- One of four supports under a speaker cabinet that stands on stages and bar floors. It must not slip, scratch or rattle.
- Datum: the point on the underside where the foot's axis meets it.
- Underside: 15 mm plywood under 0.5 mm of vinyl, with a 3 mm pilot right through on the axis.
- The underside is flat for 25 mm round that point. Beyond this the cabinet's corner curves away.
- Ground clearance: between 10 and 20 mm.
- Load: about 280 N each, with a person of 1000 N sitting on the cabinet, which itself weighs 133 N; also dragging sideways.
- It should be replaceable with a screwdriver.
- 20,000 a year.

Rubber grips, spares the floor and damps rattle, and 20,000 a year pays for a compression mould.

The foot is a cone 15 high, 27 across at the cabinet and 22 at the floor. The taper is the mould's draft, and the wide end faces the cabinet, which steadies the foot when it is dragged. Its floor edges are rounded by 1 mm.

One 4.2 x 19 pan-head screw on a 9 mm washer holds it. They sit in a bore of 11, on a 6 mm floor with a 5 mm hole. The screw then enters the plywood by 11.7 mm, and its head stays 4.7 mm above the ground, so it can't scratch. The bore widens by 2° a side to leave its core.

The ring that stands on the ground measures about 180 mm2, so 280 N presses it with 1.6 MPa.

The part in FreeCAD (millimetres):

```python
"""Foot. Its seat on z = 0; screw and washer lie in the bore, clear of the floor."""

import math

import FreeCAD as App
import Part
from FreeCAD import Vector

FOOT_H = 15
FOOT_D = 27
FOOT_TIP_D = 22
FOOT_BORE = 11
FOOT_FLOOR = 6
CLEAR_D = 5

# The bore widens by 2 degrees towards the tip
mouth_r = FOOT_BORE / 2 + (FOOT_H - FOOT_FLOOR) * math.tan(math.radians(2))

tip = Vector(0, 0, -FOOT_H)
foot = Part.makeCone(FOOT_TIP_D / 2, FOOT_D / 2, FOOT_H, tip)
bore = Part.makeCone(mouth_r, FOOT_BORE / 2, FOOT_H - FOOT_FLOOR, tip)
foot = foot.cut(bore)

tip_edges = [e for e in foot.Edges if e.BoundBox.ZMax < -FOOT_H + 0.01]
foot = foot.makeFillet(1, tip_edges)

foot = foot.cut(Part.makeCylinder(CLEAR_D / 2, FOOT_H, tip))

result = foot
Part.show(result)
```
